A torch head locks onto a cartridge by a twist; this ring stays still on the cartridge and grips its valve cup. Depths are below the torch's valve flange.

- Cartridge: collar at 4.5 mm; cup mouth 24.6 mm with its edge at 4 mm, widening to 27 mm at 9 mm. Cup rim 33 mm across; outside it the collar has a notch 8.5 mm wide and 6 mm deep.
- The ring turns on a boss: neck 17.8 mm across and 2 mm high. Below it four lobes, 90° apart, rise from 9.2 to 11.5 mm radius at 12 mm deep, and to 9.75 mm at 2 mm deep.
- The neck has two opposite recesses, 69° wide, down to radii 5.9 and 7.1 mm, for stops that allow 45° of turn.
- Angles on the boss, anticlockwise seen from the flange: one lobe is at full height from -12° to 16° and has fallen away by 19°. The recesses run from 78° to 147° (radius 5.9 mm) and from 258° to 327° (7.1 mm). The ring turns anticlockwise on the boss to lock.
- It must stay locked in use and release by hand.
- 500 changes, without lubrication.
- 300,000 a year.

What enters a 24.6 mm mouth must hold in a 27 mm groove, so the grip has to grow. Four fingers, each spanning 50°, carry beads 24.5 mm across. The lobes push them out to about 26.1 mm. Acetal slides dry on metal and springs back.

The plate is 1.8 mm thick. Windows of 72° over the beads leave a narrow strip at each finger's root, which twists like a torsion bar. The same windows let the mould form the beads' upper faces without slides. Radii of 1.5 mm at the root's ends and 0.3 mm inside spread the strain. It may still reach about 4% at one spot, so first mouldings should be cycled.

A small rib inside each finger drops behind its lobe and holds the lock. Two teeth of unequal length stop the turn and allow one fitting position.

The rim stands on the collar. A hollow tab, 7.8 mm wide and 5 mm deep, enters the notch and keeps the ring from turning.

The model, in FreeCAD:

```python
"""Coupling ring. Z points up to the valve flange, which lies at z = 12. The fingers lie on X and Y. A twist runs the boss's lobes behind them and wedges their beads under the cup's crimp; the plate at each root then bears on its lobe."""

import FreeCAD as App
import Part
from FreeCAD import Vector
from math import cos, radians, sin, tan

DRAFT, RIB_DRAFT = 1, 0.7
PLAY = 0.2  # between mouldings that slide
RING_R, RIM_R, RIM_Z, PLATE_Z, RING_TOP = 19.5, 17.4, 7.5, 10.1, 11.9
LOCK_TURN = 45
NECK_R = 8.9
TEETH, TOOTH_SPAN = [(90, 6.1), (270, 7.3)], 24  # angle, radius: they end the ring's turn, and are unequal so that it fits one way only
MARK_D, MARK_DEEP = 3.6, 0.2  # ejector marks
FINGER_IN, FINGER_OUT, FINGER_TIP, FINGER_SPAN, FINGER_TAPER = 9.9, 11.1, 0.8, 50, 0.3
BEAD_R, BEAD_Z, WINDOW_R, WINDOW_SPAN = 12.25, (2.3, 3.6, 4.5), 13.6, 72  # locked, the beads spread from 24.5 to 26.1 across
ROOT_END_R, ROOT_IN_R = 1.5, 0.3  # radii at a finger's root, which twists at every turn; the inner one clears the lobes
DETENT = [(10.3, 16.9), (9.8, 18.8), (9.8, 21.5), (10.3, 24.8), (10.6, 21)]  # radius, angle: a rib inside each finger, whose steep flank drops behind its lobe
TAB_R, TAB_T, TAB_W, TAB_Z, TAB_STEP = 19, 4.2, 7.8, 2.5, 0.3


def polar(r, angle, z):
    return Vector(r * cos(radians(angle)), r * sin(radians(angle)), z)


def turned(body, angle):
    return body.rotated(Vector(0, 0, 0), Vector(0, 0, 1), angle)


def polygon(points):
    return Part.makePolygon(points + points[:1])


def revolved(profile, start, span):
    """Revolve a profile of (radius, z) points about Z, from the start angle."""
    face = Part.Face(polygon([Vector(r, 0, z) for r, z in profile]))
    return turned(face.revolve(Vector(0, 0, 0), Vector(0, 0, 1), span), start)


def tooth(angle, r):
    """One of the ring's stop teeth."""
    outer = NECK_R + 2 * PLAY
    profile = [(r, PLATE_Z), (outer, PLATE_Z), (outer, RING_TOP), (r, RING_TOP)]
    return revolved(profile, angle - TOOTH_SPAN / 2, TOOTH_SPAN)


def ring_windows():
    """Openings in the plate, through which the beads' shoulders are moulded; they also let the fingers' roots give."""
    profile = [(FINGER_OUT, BEAD_Z[2]), (BEAD_R, BEAD_Z[1]), (WINDOW_R, BEAD_Z[1]), (WINDOW_R + 0.2, RING_TOP), (FINGER_OUT - 0.15, RING_TOP)]
    return [revolved(profile, turn - WINDOW_SPAN / 2, WINDOW_SPAN) for turn in range(0, 360, 90)]


def tab_block(thickness, width, corner_r, start, end):
    x, y = thickness / 2 - corner_r, width / 2 - corner_r
    core = polygon([Vector(TAB_R + i * x, j * y, start) for i, j in ((-1, -1), (1, -1), (1, 1), (-1, 1))])
    height = end - start
    outline = core.makeOffset2D(corner_r)
    end_outline = core.makeOffset2D(corner_r - abs(height) * tan(radians(DRAFT)))
    end_outline = end_outline.translated(Vector(0, 0, height))
    return turned(Part.makeLoft([outline, end_outline], True, True), -45)


gap = revolved([(NECK_R, 0), (WINDOW_R, 0), (WINDOW_R, PLATE_Z), (NECK_R, PLATE_Z)], 0, 90 - FINGER_SPAN)
root_ends = [e for e in gap.Edges if isinstance(e.Curve, Part.Line) and e.CenterOfMass.z > PLATE_Z - 0.01]
gap = gap.makeFillet(ROOT_END_R, root_ends)

# the seams of the full turns start at -45, between fingers and behind the tab
fingers = revolved(
    [(FINGER_IN + FINGER_TAPER, FINGER_TIP), (FINGER_OUT - 0.2, FINGER_TIP), (BEAD_R - 0.3, BEAD_Z[0]), (BEAD_R, BEAD_Z[1]), (FINGER_OUT, BEAD_Z[2]),
     (FINGER_OUT, RING_TOP), (NECK_R + PLAY, RING_TOP), (NECK_R + PLAY, PLATE_Z), (FINGER_IN, PLATE_Z)],
    -45, 360)
corner = [e for e in fingers.Edges if isinstance(e.Curve, Part.Circle) and abs(e.Curve.Radius - FINGER_IN) < 0.01]  # the inner corner under the plate
fingers = fingers.makeFillet(ROOT_IN_R, corner)
for turn in range(0, 360, 90):
    fingers = fingers.cut(turned(gap, turn + FINGER_SPAN / 2))

ring = revolved(
    [(NECK_R + PLAY, PLATE_Z), (RIM_R - 0.1, PLATE_Z), (RIM_R, RIM_Z), (RING_R, RIM_Z), (RING_R - 0.1, RING_TOP), (NECK_R + PLAY, RING_TOP)],
    -45, 360)
rim_edges = [e for e in ring.Edges if isinstance(e.Curve, Part.Circle) and NECK_R + 1 < e.Curve.Radius < RING_R - 0.05]  # all but the bore and the rim's outer edge
ring = ring.makeFillet(0.4, rim_edges).fuse(fingers).removeSplitter()

rib_height = PLATE_Z - FINGER_TIP
rib_root = polygon([polar(r, angle, PLATE_Z) for r, angle in DETENT[::-1]])
rib_tip = rib_root.makeOffset2D(-rib_height * tan(radians(RIB_DRAFT))).translated(Vector(0, 0, -rib_height))
rib = Part.makeLoft([rib_root, rib_tip], True, True)
for turn in range(0, 360, 90):
    ring = ring.fuse(turned(rib, turn))
for window in ring_windows():
    ring = ring.cut(window)
for angle, r in TEETH:
    ring = ring.fuse(tooth(angle + LOCK_TURN, r))
for angle in range(45, 360, 90):
    ring = ring.cut(Part.makeCylinder(MARK_D / 2, MARK_DEEP, polar(WINDOW_R, angle, PLATE_Z)))
for width, end in ((TAB_W, TAB_Z), (TAB_W - 2 * TAB_STEP, RING_TOP)):  # tab for the collar's notch, stepped at the rim
    ring = ring.fuse(tab_block(TAB_T, width, 1.2, RIM_Z, end))
ring = ring.cut(tab_block(TAB_T - 2, TAB_W - 2.4, 0.6, TAB_Z, PLATE_Z))

result = ring.removeSplitter()
Part.show(result)
```
